A floor jack's saddle stands on a post that two parallel links keep level while the lifting arm swings through 84 degrees; this part joins the links' front eyes to the post. Measured from the jack's middle plane, the post's tube has a 30 mm bore that ends 68 mm out on each side, each link is 15 mm thick with a 30 mm hole and lies from 68.5 to 83.5 mm, and the frame's side plates stand at 90 mm. With the rated load on the saddle's edge each link pushes or pulls with 111 kN; the joint sits low over wet, gritty floors, has to come apart for service, and is needed 400 times a year.

Each end works as a short cantilever. The link's middle is 8 mm outside the tube, so the moment at the tube's mouth is 111 kN × 8 mm = 888 Nm. On a 29.9 mm pin that is 338 MPa in bending, with 158 MPa of average shear. That calls for 42CrMo4, as bright bar ground to size; the 0.1 mm of play lets it turn in both 30 mm bores.

A circlip at each end holds the links on. The DIN 471 grooves start at 84 mm, 0.5 mm outside the links, so the 28.6 mm groove root carries none of the link force. The pin ends at 89 mm: this leaves 3.4 mm of metal beyond each groove and 1 mm to the side plates. Both ends are chamfered, and the pin goes in from either side.

The model, in OpenSCAD:

```openscad
// Link pin.

$fn = 96;

PLAY = 0.1;  // off every pin and shaft
GAP = 0.5;  // end float between neighbours
INNER_X = 90;
LINK_T = 15;
LINK_PIN_D = 30;
LINK_RING_T = 6;
LINK_X = INNER_X - LINK_RING_T - GAP - LINK_T;
CIRCLIP = [28.6, 1.6];  // DIN 471 for a 30 mm shaft: groove, its width

// A solid about z, from the corners of its half section as [diameter, z].
module turned(corners) {
    rotate_extrude()
        polygon([for (c = corners) [c[0] / 2, c[1]]]);
}

// The corners of a DIN 471 groove that starts at z.
function clip_groove(d, z) =
    let (root = CIRCLIP[0], width = CIRCLIP[1])
    [[d - PLAY, z], [root, z], [root, z + width], [d - PLAY, z + width]];

function pin_end(d, z) = [[d, z - 1], [d - 2, z], [0, z]];

// A turned piece that is the same on both sides of z = 0.
module double_ended(half) {
    turned(concat(half, [for (i = [len(half) - 1 : -1 : 0]) [half[i][0], -half[i][1]]]));
}

double_ended(concat(
    clip_groove(LINK_PIN_D, LINK_X + LINK_T + GAP),
    pin_end(LINK_PIN_D - PLAY, INNER_X - 1)
));
```
